The worm shaft in a camera head's drive must run without end play. Two disc springs press on its bearing, and this part must hold them at a fixed height however hard the nut is tightened. Distances run outward from the bearing's inner ring.

- Shaft: 8 mm up to a shoulder at 2.5 mm, then a 6 mm tail 10.3 mm long. The M6 thread starts 1.5 mm past the shoulder.
- Springs: 8.2 × 16 × 0.4 mm, 0.9 mm high when free, two in series with their inner edges facing outward at both ends. They give about 130 N at 1.3 mm total height.
- The worm's thrust is 120 N at rated torque and must not lift the bearing.
- Nut: M6 locking, 10 mm across flats.
- The part turns with the shaft, inside a sealed head.
- Quantity: 240 a year.

The nut has to clamp against something solid, so that its torque never reaches the springs. I give the ring a recess that seats on the shaft's shoulder, and a rim that reaches past the shoulder to the springs.

The shoulder is at 2.5 mm and the springs must end at 1.3 mm, so the recess is 1.2 mm deep. This is the size that matters. With only 10 N between preload and thrust, a recess 0.1 mm too shallow would let the bearing lift. Rim and recess are therefore turned in one chucking, and the depth gets a tolerance of +0.05/0 mm, because a general ±0.1 mm would allow just that error.

The recess is 8.1 mm across, just over the shaft. The rim runs from there to 12 mm and bears on the springs' inner edge. The ring is 3 mm long with a 6.2 mm bore. Its 1.8 mm floor carries the nut past the 1.5 mm without thread.

I use stainless 303, turned from bar.

CAD program (CadQuery, mm):

```python
"""Preload ring. z = 0 is the rim's face, 1.3 mm from the bearing's inner ring; z points outward, to the nut."""

import cadquery as cq

PRELOAD_RING, PRELOAD_RECESS = (6.2, 12, 3), (8.1, 1.2)


def make_spacer(bore, outside, length, edge=0.3):
    return (
        cq.Workplane("XY")
        .circle(outside / 2)
        .circle(bore / 2)
        .extrude(length)
        .edges("%CIRCLE")
        .chamfer(edge)
    )


d, depth = PRELOAD_RECESS
recess = cq.Workplane("XY").circle(d / 2).extrude(depth)
ring = make_spacer(*PRELOAD_RING).cut(recess)

result = ring
```
